This housing holds a 2.2 N m brushless wheel motor in the side wall of a robot's chassis, in dusty air that must stay out of the chassis; 100 are needed a year. It seats in a recess 5.25 mm deep, 78 mm across with three lobes of 7 mm radius round M4 threads on an 82 mm circle, two of which break through into the chassis, and a flat frame later covers the recess; from the seat inward runs a 70 mm bore, 6 mm long at its shortest, with a lead-in over its first 1.6 mm. It takes a 28 × 8 mm bearing whose outer face lies 3 mm outside the seat, a stator 60 mm across and 45 mm long that starts 17 mm inside it with windings 54.7 mm across and 7 mm longer at each end, and at 74 mm an end cap with a 60 mm spigot 3 mm long and four M2.5 screws on a 65 mm circle, while the rotor runs 0.5 mm from the stator.

The 0.5 mm gap decides the method. The housing is turned from 6061 and bored from the back, so the 60 mm stator bore and the 28 mm bearing seat come from one chucking and share an axis. The bore steps down to 57 mm where the stator must stop, which still clears its windings.

The outside is 69.8 mm, leaving a 4.9 mm wall. The M2.5 threads stand in the middle of it with over 1 mm of metal on each side.

Dust is kept out by an O-ring of 2 mm cord. Its groove lies 3 to 6 mm behind the seat, past the lead-in, and squeezes the cord to 1.6 mm. The bearing's wall backs it there. The two M4 threads that break through the chassis wall lie outside the ring, so the flange's screws go in with thread locker, which seals them.

The flange is 5 mm thick, 0.25 less than the recess, and its three holes are countersunk, so the frame lies flat over it. It is milled to three ears to suit the recess. At peak torque the screws share only 2.2/0.041 = 54 N.

The part in CadQuery (millimetres):

```python
"""Motor housing."""

import math
import cadquery as cq


def polar(radius, count, start=0):
    return [(radius * math.cos(a), radius * math.sin(a)) for a in (math.radians(start + 360 * k / count) for k in range(count))]


SUNK_HEAD = 2.24  # ISO 10642: the head's diameter over the thread's
DRILL_ANGLE = 118
B6001 = (12, 28, 8)
MOTOR_D, MOTOR_PLAY, MOTOR_BACK, FLANGE_T, FLANGE_D, EAR_R, EAR_CIRCLE_R = 70, 0.2, -74, 5, 76, 6, 41
EAR_REACH = 2 * (EAR_CIRCLE_R + EAR_R) + 0.4
STATOR_D = 60
STACK = (-62, -17)
FRONT_BEARING_Z = -5
O_GROOVE = (66.8, -6, -3)
CHAMFER = 0.5
EAR_HOLE_D = 4.5
END_CAP_BOLTS = polar(32.5, 4, 45)
TAP_D, TAP_DRILL_D, TAP_DEPTH, TAP_PITCH = 2.5, 2.1, 8, 0.45


def flange_outline(height):
    """A round flange with three ears."""
    ears = cq.Workplane("XY", origin=(0, 0, MOTOR_BACK)).polarArray(EAR_CIRCLE_R, 0, 360, 3).circle(EAR_R).extrude(height)
    return (
        cq.Workplane("XY", origin=(0, 0, MOTOR_BACK))
        .circle(FLANGE_D / 2)
        .extrude(height)
        .union(ears)
        .edges("|Z")
        .filter(lambda e: abs(math.hypot(e.Center().x, e.Center().y) - FLANGE_D / 2) < 0.01)
        .fillet(7)
    )


# The half section that the housing is turned from
outside_r = (MOTOR_D - MOTOR_PLAY) / 2
bearing_top = FRONT_BEARING_Z + B6001[2]
outside = [
    (outside_r - CHAMFER, MOTOR_BACK),
    (outside_r, MOTOR_BACK + CHAMFER),
    (outside_r, O_GROOVE[1]),
    (O_GROOVE[0] / 2, O_GROOVE[1]),
    (O_GROOVE[0] / 2, O_GROOVE[2]),
    (outside_r, O_GROOVE[2]),
    (outside_r, 0),
    (EAR_REACH / 2, 0),
    (EAR_REACH / 2, FLANGE_T),
]
inside = [
    (STATOR_D / 2 + CHAMFER, MOTOR_BACK),
    (STATOR_D / 2, MOTOR_BACK + CHAMFER),
    (STATOR_D / 2, STACK[1]),
    (57 / 2, STACK[1]),
    (57 / 2, -8),
    (B6001[1] / 2 + CHAMFER, -8),
    (B6001[1] / 2, -8 + CHAMFER),
    (B6001[1] / 2, bearing_top),
    (22 / 2, bearing_top),
    (22 / 2, FLANGE_T),
]

part = (
    cq.Workplane("XZ")
    .polyline(outside + inside[::-1])
    .close()
    .revolve(360, (0, 0), (0, 1))
    .intersect(flange_outline(FLANGE_T - MOTOR_BACK))
)

# Countersunk holes in the ears
part = (
    part.faces(">Z")
    .workplane(origin=(0, 0, 0))
    .polarArray(EAR_CIRCLE_R, 0, 360, 3)
    .cskHole(EAR_HOLE_D, 4 * SUNK_HEAD, 90)
)

# Taps for the end cap. Threads are plain, at their major diameter.
drill_depth = TAP_DEPTH + 1.75 * TAP_PITCH
drill_point = TAP_DRILL_D / 2 / math.tan(math.radians(DRILL_ANGLE / 2))
tap = (
    cq.Workplane("XZ", origin=(0, 0, MOTOR_BACK))
    .polyline([
        (0, 0),
        (TAP_D / 2, 0),
        (TAP_D / 2, TAP_DEPTH),
        (TAP_DRILL_D / 2, TAP_DEPTH),
        (TAP_DRILL_D / 2, drill_depth),
        (0, drill_depth + drill_point),
    ])
    .close()
    .revolve(360, (0, 0), (0, 1))
)
for x, y in END_CAP_BOLTS:
    part = part.cut(tap.translate((x, y, 0)))

result = part
```
